This hollow piece carries a drone's folding front arm out from the body. Take the edge of the body plates as zero and measure outward along the arm.

Inboard, the stub lies between two plates 40 mm apart with ears 50 mm wide. Their M3 holes are at -8 and -28 mm, ±17 mm across, and one at -18 mm on the centreline. The screws thread into a hollow block, 41.4 x 33.4 x 34 mm, that sits inside the stub. Outboard, a hinge half of 39 mm outside diameter slips over the stub. Its bore is 35.25 mm, from its mouth at 52 mm, which has a 1 mm chamfer, to its floor at 82 mm, and a 3.2 mm rivet enters level from the side at 67 mm.

An 8 mm cable with a 15.8 x 8.2 mm plug and an 8 mm hose pass through. The rotor lifts with up to 125 N at 484 mm. Outdoors, washed with water; 800 a year.

The shape must change from a box to a tube and stay hollow throughout. Milling that from solid would waste most of the metal, so it is investment-cast in A356, and only the spigot is milled to fit the hinge half.

The root is 48 x 40 mm and fills the gap between the plates, with walls round the block of 3.2 mm at the edge of the plates, thinning to 2.8 mm at the inboard end. It blends over 40 mm into a 39 mm round, flush with the hinge half, then steps down to a 35 mm spigot 30 mm long. A 1 mm fillet eases that step.

The step carries the worst stress: 125 N x 432 mm = 54 N m on a 35 mm spigot with a bore of about 30.2 mm gives 29 MPa. The inside widens steadily from 29.6 mm at the tip toward the root, so the core's tool draws out that way and the plug passes. The outer flanks have 1 degree of draft.

The model, in build123d:

```python
"""Front stub. x = 0 is the face where the hinge's halves meet, 114 mm outward of the plates' edge; x points outward, z up."""

import functools
import math
from build123d import *

CLEAR = {3: 3.4, 4: 4.5, 5: 5.5, 6: 6.6}
BODY_GAP = 40
FRONT_EAR = 114
FRONT_FLARE = 40
ROOT_W, ROOT_L, ROOT_R = 48, 36, 5
BLOCK_W = 41.4
BLOCK_H = 33.4
BOND_PLAY = 0.25  # on the diameter or width of a bonded seat
ROOT_SCREWS = [(8, -17), (8, 17), (28, -17), (28, 17)]  # in from the ear's edge, across
ROOT_MIDDLE = (18, 0)
TUBE_D = 35
STUB_BORE = 29.6
SPIGOT_FILLET = 1
HALF_D = 39
HALF_L = 62
FIXED_SEAT = 32
RIVET_HOLE = 3.3
FIXED_RIVETS = (47,)
ABOVE = (Align.CENTER, Align.CENTER, Align.MIN)
CUT, SIDES = Mode.SUBTRACT, (-1, 1)


def stub_section(x, width, height, radius, draft=0.0):
    """A rounded box across x, or all but a circle; its flanks lean in from the parting by draft."""
    w, h, r = width / 2, height / 2, min(radius, min(width, height) / 2 - 0.05)
    lean = (h - r) * math.tan(math.radians(draft))
    edges = []
    for sy in SIDES:
        for sz in SIDES:
            spot = lambda y, z: (x, sy * y, sz * z)
            edges += [Edge.make_line(spot(w, 0), spot(w - lean, h - r)),
                      Edge.make_three_point_arc(spot(w - lean, h - r), spot(w - lean - r + r / 2 ** 0.5, h - r + r / 2 ** 0.5), spot(w - lean - r, h))]
    edges += [Edge.make_line((x, lean + r - w, sz * h), (x, w - lean - r, sz * h)) for sz in SIDES]
    return Face(Wire(edges))


def flared(ear, flare, inset):
    """Sections from the root to where the stub is round."""
    sections = []
    for share, blend in ((0, 1), (0.2, 0.86), (0.4, 0.56), (0.6, 0.27), (0.8, 0.07), (1, 0)):
        width, height = HALF_D + (ROOT_W - HALF_D) * blend, HALF_D + (BODY_GAP - HALF_D) * blend
        sections.append(stub_section(-ear + flare * share, width - 2 * inset, height - 2 * inset, HALF_D / 2 + (ROOT_R - HALF_D / 2) * blend - inset, 1))
    return sections


@functools.cache
def stub_outside(ear, flare, stock=0.0):
    """With stock on the spigot, it is the casting."""
    with BuildPart() as stub:
        sections = flared(ear, flare, 0)
        loft(sections)
        extrude(sections[0], ROOT_L, dir=(-1, 0, 0))
        extrude(sections[-1], ear - flare - HALF_L, dir=(1, 0, 0))
        with Locations(Plane.YZ.offset(-HALF_L)):
            Cylinder(TUBE_D / 2 + stock, HALF_L - FIXED_SEAT, align=ABOVE)
        fillet(stub.edges().filter_by_position(Axis.X, -HALF_L - 0.1, 0.1 - HALF_L).filter_by(GeomType.CIRCLE).sort_by(SortBy.RADIUS)[0], SPIGOT_FILLET)
    return stub.part


@functools.cache
def stub_inside(ear, flare, past=0.0):
    """The core: it draws out toward the root."""
    taper = 2 * math.tan(math.radians(0.55))
    seat_w, seat_h, bore = BLOCK_W + BOND_PLAY, BLOCK_H + BOND_PLAY, STUB_BORE
    grow = lambda length: length * taper
    round_at = -ear + flare
    with BuildPart() as core:
        wide = bore + grow(-FIXED_SEAT - round_at)
        loft([stub_section(-ear - ROOT_L - past, seat_w + grow(ROOT_L + past), seat_h + grow(ROOT_L + past), 2), stub_section(-ear, seat_w, seat_h, 2),
              stub_section(-ear + flare / 2, (seat_w + wide) / 2 - 0.6, (seat_h + wide) / 2, 12), stub_section(round_at, wide, wide, wide),
              stub_section(-FIXED_SEAT + past, bore - grow(past), bore - grow(past), bore)], ruled=True)
    return core.part


ear = FRONT_EAR
flare = FRONT_FLARE

with BuildPart() as piece:
    add(stub_outside(ear, flare))
    add(stub_inside(ear, flare, 1), mode=CUT)
    with Locations(*[(-ear - inward, across) for inward, across in (*ROOT_SCREWS, ROOT_MIDDLE)]):
        Cylinder(CLEAR[3] / 2, 2 * BODY_GAP, mode=CUT)
    with Locations(*[(-at, 0) for at in FIXED_RIVETS]):
        Cylinder(RIVET_HOLE / 2, 2 * TUBE_D, rotation=(90, 0, 0), mode=CUT)

result = piece.part
```
